In a drone's outrunner motor this piece stands on the motor base and holds the stator and the shaft's two 6003 bearings (17 x 35 x 10 mm) in line, with 28 N m of torque and 530 N of upward pull on the shaft at the peak. Measured up from the base's top face, the stator's 96 mm bore runs from 14 to 38 mm, the upper bearing from 30 to 40 and the lower from -1.5 to 8.5, where a spring pushes it up and it must slide, while four M5 screws come up through the base on a 62 mm circle. Cooling air has to pass from the base up through the middle, the winding heads below the stator start at a radius of 51 mm, a cable grommet stands 2 mm high on the base from a radius of 40.5 mm outward, and 400 are needed a year.

Stator and bearings must share one axis, so I turn all their seats on one piece of 6061-T6 and mill the air passages afterwards.

The outside is 95.94 mm, a bonding fit in the stator. The bond is lightly loaded: 28 N m / 48 mm = 580 N over 7240 mm². A 100 mm step below sets the stator's height and stays 1 mm inside the winding heads. Under it the foot is 80 mm across and clears the grommet by 0.5 mm.

The shaft pulls up, so the upper bearing is pressed into a 34.98 mm seat under a lip 2 mm thick. 530 N / (π × 35 × 2) is 2.4 MPa in shear. The rest of the bore is 35.02 mm, in which the lower bearing slides.

Four windows between radii of 21.5 and 45 mm run through the full height for air. They leave a hub with a 4 mm wall, a 3 mm rim and four spokes 10 mm wide. The foot, 11 mm high, has no rim, as the windows run out through its side. The M5 threads go 12 mm up into the spokes. The window corners have a radius of 6.5 mm for the cutter.

CAD program (FreeCAD, mm):

```python
"""Stator carrier. The top face of the motor base lies at z = 36."""

import math
import FreeCAD as App
import Part
from FreeCAD import Vector

POD_TOP = 36
STACK_BORE = 96
STACK_Z = (50, 74)
BEARING_D = 35
BEARING_W = 10
BEARING_Z = (34.5, 66)
BEARING_LIP = 31
BEARING_SEAT = BEARING_D - 0.02
BEARING_SLIDE = BEARING_D + 0.02
CARRIER_TOP, CARRIER_FOOT, CARRIER_STEP, CARRIER_PCD, CARRIER_SPOKE, CARRIER_WINDOW = 78, 80, 100, 62, 10, (21.5, 45)
PITCH = {5: 0.8}  # metric: coarse to M8, then fine


def sin(degrees):
    return math.sin(math.radians(degrees))


def cos(degrees):
    return math.cos(math.radians(degrees))


def ring_of(pcd, count, z):
    return [Vector(pcd / 2 * cos(360 * k / count), pcd / 2 * sin(360 * k / count), z) for k in range(count)]


def tapped(point, d, depth):
    """A blind tapped hole going up from a point, with its deeper core hole."""
    thread = Part.makeCylinder(d / 2, depth, point)
    core = Part.makeCylinder((d - PITCH[d]) / 2, depth + 2 * PITCH[d], point)
    return thread.fuse(core)


def turned(profile):
    """A round body from its (radius, height) outline."""
    points = [Vector(r, 0, z) for r, z in profile]
    face = Part.Face(Part.makePolygon(points + points[:1]))
    return face.revolve(Vector(0, 0, 0), Vector(0, 0, 1), 360)


BOND = 0.06  # play on the diameter of a bonded seat
CARRIER_HOLES = [tapped(point, 5, 12) for point in ring_of(CARRIER_PCD, 4, POD_TOP)]
BEARINGS_TOP = BEARING_Z[1] + BEARING_W
CARRIER_OUTSIDE = [((STACK_BORE - BOND) / 2 - 0.5, CARRIER_TOP), ((STACK_BORE - BOND) / 2, CARRIER_TOP - 0.5), ((STACK_BORE - BOND) / 2, STACK_Z[0]),
                   (CARRIER_STEP / 2, STACK_Z[0]), (CARRIER_STEP / 2, STACK_Z[0] - 3), (CARRIER_FOOT / 2, STACK_Z[0] - 3), (CARRIER_FOOT / 2, POD_TOP)]
CARRIER_INSIDE = [(BEARING_SLIDE / 2 + 0.5, POD_TOP), (BEARING_SLIDE / 2, POD_TOP + 0.5), (BEARING_SLIDE / 2, BEARING_Z[1] - 1), (BEARING_SEAT / 2, BEARING_Z[1]), (BEARING_SEAT / 2, BEARINGS_TOP),
                  (BEARING_LIP / 2, BEARINGS_TOP), (BEARING_LIP / 2, CARRIER_TOP)]

part = turned(CARRIER_OUTSIDE + CARRIER_INSIDE)

# One window between two spokes, with its upright edges rounded
height = CARRIER_TOP - POD_TOP
base = Vector(0, 0, POD_TOP)
ring = Part.makeCylinder(CARRIER_WINDOW[1], height, base).cut(Part.makeCylinder(CARRIER_WINDOW[0], height, base))
corner = Vector(CARRIER_SPOKE / 2, CARRIER_SPOKE / 2, POD_TOP)
window = ring.common(Part.makeBox(CARRIER_STEP / 2, CARRIER_STEP / 2, height, corner)).Solids[0]
upright = [e for e in window.Edges if abs(e.BoundBox.ZLength - height) < 0.01]
window = window.makeFillet(6.5, upright)
windows = [window.rotated(Vector(0, 0, 0), Vector(0, 0, 1), turn) for turn in (0, 90, 180, 270)]

part = part.cut(windows).removeSplitter()
part = part.cut(CARRIER_HOLES).removeSplitter()

result = part
Part.show(result)
```
